120,000 a year, four on each pool robot: the disc that closes the open outer side of a track wheel and hides its retaining screw. It turns with the wheel at 21 rpm and gets scraped along pool walls.

Sizes are in mm, as x outward from the robot's centre plane and radius from the wheel's axis. The wheel's web lies at x 162.3 to 165.5. It has four windows, 10.5 wide and 2.9 deep, centred 22 to either side of the axis, with their outer edges 50.05 above or below it. Six ribs on the web's outer side run out to the rim and reach x 170.5. The rim's bore has a radius of 66.8 and ends at x 174.2. The track's teeth end there too, but its band, of inner radius 73.5, runs on to x 176. It wraps only the half of the wheel that faces away from the other wheel; along the bare half stands a fixed plate, at a radius of 75.5. The screw's head reaches x 172.

Owners must be able to lever it off for service. Sun, chlorine and salt apply.

The cover has to come off without undoing screws, so it snaps into the wheel's four windows. The hooks are 10 mm wide with 0.8 mm barbs, whose sloped faces let go under a lever. Bent by 0.8 mm over 16 mm, with a root nearly 3 mm thick, a hook strains by 1.5 × 2.9 × 0.8 / 16² = 1.4%, which ASA takes at a rounded root. In a sharp corner the strain would peak far higher and could start cracks, so the hooks' roots have a radius of 0.6 mm.

A thin ring behind the face enters the rim's bore with 0.2 to 0.3 mm of play. The hooks hold the disc in and turn it. They lie closer, 0.05 mm inside their windows' outer edges, so they also centre it up and down; there the ring backs them up when a knock bends them by 0.2 mm. Sideways they have 0.2 to 0.25 mm on each side in their windows, about as much as the ring, so the disc can sit that far off centre; its edge still clears the band by over 0.7 mm.

The face is 2 mm thick at x 180. A bevel about 12 mm wide runs down to the edge, so a wall slides past it. The edge has a radius of 72.5 mm, 1 mm inside the band, and starts at x 174.6, just clear of the teeth. That leaves 0.4 mm behind it, too little for a screwdriver's tip, so the edge has two notches, one beyond each pair of hooks, 8 mm wide and 1.5 mm high from its back. They open 1.9 mm to the wheel's end. A quarter turn at most brings one clear of the band, where a blade 1 mm thick slants in through the 3 mm gap between the edge and the fixed plate. The notches' inside corners are rounded, since the lever strains them. The mould's gate sits on a flat cut 0.3 mm into the edge, so its stub cannot rub the track.

CAD program (CadQuery, mm):

```python
"""Wheel cover. Its z is the brief's x, outward from the robot's centre plane; the wheel's axis is at x = y = 0, and y points up."""

import math
import cadquery as cq

DRAFT = 0.6
RIB_COVE = 0.6
BARB, HOOK_TIP, HOOK_RAMP = 0.8, 4, 0.45  # snap hooks; their 60 degree ramps let go under a lever
WHEEL_WEB_X = (162.3, 165.5)
COVER_R, COVER_FLAT_R, COVER_X = 72.5, 60.5, (174.6, 180)
GATE_FLAT = 0.3  # on the cover's rim, under the track's edge: it keeps the gate's vestige off the track
NOTCH_W, NOTCH_H = 8, 1.5  # two notches in the back of the rim, for the screwdriver that levers the cover off
COVER_HOOKS, COVER_HOOK_W = [(u, v) for u in (-22, 22) for v in (-50, 50)], 10


def lean(length, draft=DRAFT):
    return abs(length) * math.tan(math.radians(draft))


def hook(width, length, grip, thick=1.8):
    """A snap hook. Its origin is the edge that it catches, z points to its root, y the way of its barb."""
    tip, root = -2 * lean(HOOK_TIP), 2 * lean(length)
    body = (
        cq.Workplane("XY", origin=(0, (BARB - thick) / 2, -HOOK_TIP))
        .rect(width + tip, thick + BARB + tip)
        .workplane(offset=HOOK_TIP + length)
        .rect(width + root, thick + BARB + root)
        .loft(ruled=True)
    )
    barb = (
        cq.Workplane("YZ")
        .polyline([
            (0, grip), (0, 0), (BARB, -HOOK_RAMP), (BARB, -HOOK_RAMP - 0.4),
            (-0.9, -HOOK_TIP - 1), (3, -HOOK_TIP - 1), (3, grip),
        ])
        .close()
        .extrude(width, both=True)
    )
    return body.cut(barb)


WHEEL_RIM_R = 66.8
WHEEL_WALL = 3.2

back, face = COVER_X

profile = (
    cq.Sketch()
    .polygon([
        (0, face), (COVER_FLAT_R, face), (COVER_R - 0.1, face - 2.7), (COVER_R, back), (COVER_R - 1.9, back),
        (COVER_R - 2, face - 4.3), (COVER_FLAT_R - 0.2, face - 2), (0, face - 2), (0, face),
    ])
    .vertices(">>X[-2]")
    .fillet(0.8)
)
cover = cq.Workplane("XZ").placeSketch(profile).revolve(360, (0, 0, 0), (0, 1, 0))

ring = (
    cq.Workplane("XZ")
    .polyline([
        (WHEEL_RIM_R - 1.8, face - 2.5), (WHEEL_RIM_R - 0.1, face - 2.5), (WHEEL_RIM_R - 0.25, back - 3),
        (WHEEL_RIM_R - 0.7, back - 3.6), (WHEEL_RIM_R - 1.7, back - 3.6),
    ])
    .close()
    .revolve(360, (0, 0, 0), (0, 1, 0))
)
cover = cover.union(ring)

# both sides of the ring's root, and the inside corner of the rim
cover = (
    cover.edges("%CIRCLE")
    .filter(lambda e: e.radius() < COVER_R - 1.5 and back + 1 < e.Center().z < face - 2.9)
    .fillet(RIB_COVE)
)

gate = (
    cq.Workplane("XY", origin=(COVER_R + (1 - GATE_FLAT) / 2, 0, back))
    .rect(1 + GATE_FLAT - 2 * lean(face - back), 20 - 2 * lean(face - back))
    .workplane(offset=face - back)
    .rect(1 + GATE_FLAT, 20)
    .loft(ruled=True)
)
cover = cover.cut(gate)

notch = (
    cq.Workplane("XZ", origin=(0, COVER_R - 4.5, 0))
    .polyline([
        (-NOTCH_W / 2 - 0.1, back - 1), (NOTCH_W / 2 + 0.1, back - 1),
        (NOTCH_W / 2, back + NOTCH_H), (-NOTCH_W / 2, back + NOTCH_H),
    ])
    .close()
    .extrude(-5.5)
    .edges("|Y and >Z")
    .fillet(RIB_COVE)
)
cover = cover.cut(notch).cut(notch.rotate((0, 0, 0), (0, 0, 1), 180))

catch_z = WHEEL_WEB_X[0] - 0.05
cover_hook = hook(COVER_HOOK_W, face - 1.5 - catch_z, WHEEL_WALL + 0.1)
for u, v in COVER_HOOKS:
    cover = cover.union(cover_hook.rotate((0, 0, 0), (0, 0, 1), 0 if v > 0 else 180).translate((u, v, catch_z)))

# the hooks' roots, where they bend most
result = (
    cover.edges()
    .filter(lambda e: abs(e.Center().z - (face - 2)) < 0.01 and e.Length() < COVER_HOOK_W + 2)
    .fillet(RIB_COVE)
)
```
